Background: a brake piston spreader has two studs that a sleeve drives apart, one running inside the other. This is the outer one. Zero is the inner face of its pressure plate; positions are for the closed tool.

Requirements:
- Fix permanently and flush in a 4 mm plate, in a hexagonal hole 11 mm across flats, corners R2, countersunk at 90 degrees to 15 mm.
- Run in the sleeve's M20 x 1 right-hand thread, which lies between 7.6 and 20 mm. The sleeve has a step at 22 mm that must not be struck.
- Pass a sleeve mouth of 20.1 mm.
- Let a split spring ring, 17.7 mm in free bore, grip it between 4.4 and 7.4 mm. After 8 mm of outward travel, it must stop against that ring.
- Carry an 18.5 x 2 O-ring at its root.
- Take in the other stud, whose 15 mm head reaches to 2.5 mm.
- Bear 9 kN on the axis, or 4.2 kN at 25 mm off it.
- 20,000 a year.

The other stud's head decides the inside: a 15.5 mm bore with a floor 2 mm thick, which leaves 0.5 mm above the head.

Outside, a plain shank of 18.6 mm spreads the spring ring by 0.9 mm, so the ring always grips. The shank is 15.4 mm long. Its thread then meets the ring after exactly 8 mm. The stud ends at 21.7 mm, 0.3 mm short of the step, and a 1.3 mm chamfer opens the ring at assembly.

The shank's wall is 1.55 mm. A thrust of 9 kN makes 108 MPa in it. The 105 N m of the off-axis load makes about 320 MPa in bending, and some 370 MPa with its thrust.

The end must be soft to rivet, so the stud is turned from annealed 23MnB4. From the shoulder to the tip it is then induction hardened through the whole wall and tempered to 33 HRC, where it yields at about 900 MPa. A skin alone would not do: the annealed steel beneath it yields at about 300 MPa, and 0.5 mm down the off-axis load still makes some 350 MPa. The soft floor may bed in slightly under a first full off-axis load.

CAD program (CadQuery, mm):

```python
"""Large stud."""

import math

import cadquery as cq

PLATE_T = 4
HEX_AF, HEX_R, SINK_D = 11, 2, 15  # each stud is riveted flush in a countersunk hexagon
LARGE_D, LARGE_PITCH, LARGE_LEAD_IN = 20, 1, 1.3
TURNS = 8  # from closed, 42 wide, to the stops, 66 wide
LARGE_TRAVEL = TURNS * LARGE_PITCH
SLEEVE_L = 30
GAP = 2
SMALL_NUT_L = 10  # length of the sleeve's small thread
TIP_GAP = 0.3  # the O-ring's squeeze before the large stud meets the step
LARGE_L = GAP + SLEEVE_L - SMALL_NUT_L - TIP_GAP
NEST_D, NEST_FLOOR = 15.5, 2  # the large stud's bore takes the small stud's tip
SHANK_D = 18.6
RING_W = 3
LIP_W = 2.4
SHANK_L = GAP + LIP_W + RING_W + LARGE_TRAVEL


def rivet_end():
    """A stud's end as set: it fills the plate's hexagon and countersink."""
    hexagon = (
        cq.Workplane("XY")
        .polygon(6, HEX_AF / math.cos(math.radians(30)))
        .extrude(-PLATE_T)
        .edges("|Z")
        .fillet(HEX_R)
    )
    sink = (
        cq.Workplane("XZ")
        .polyline([(0, -PLATE_T), (SINK_D / 2, -PLATE_T), (SINK_D / 2 - PLATE_T, 0), (0, 0)])
        .close()
        .revolve(360, (0, 0), (0, 1))
    )
    return hexagon.union(sink)


stud = (
    cq.Workplane("XY")
    .circle(SHANK_D / 2)
    .extrude(SHANK_L)
    .faces(">Z")
    .workplane()
    .circle(LARGE_D / 2)
    .extrude(LARGE_L - SHANK_L)
    .faces(">Z")
    .edges()
    .chamfer(LARGE_LEAD_IN)
)
nest = cq.Workplane("XY", origin=(0, 0, NEST_FLOOR)).circle(NEST_D / 2).extrude(LARGE_L)

result = stud.cut(nest).union(rivet_end())
```
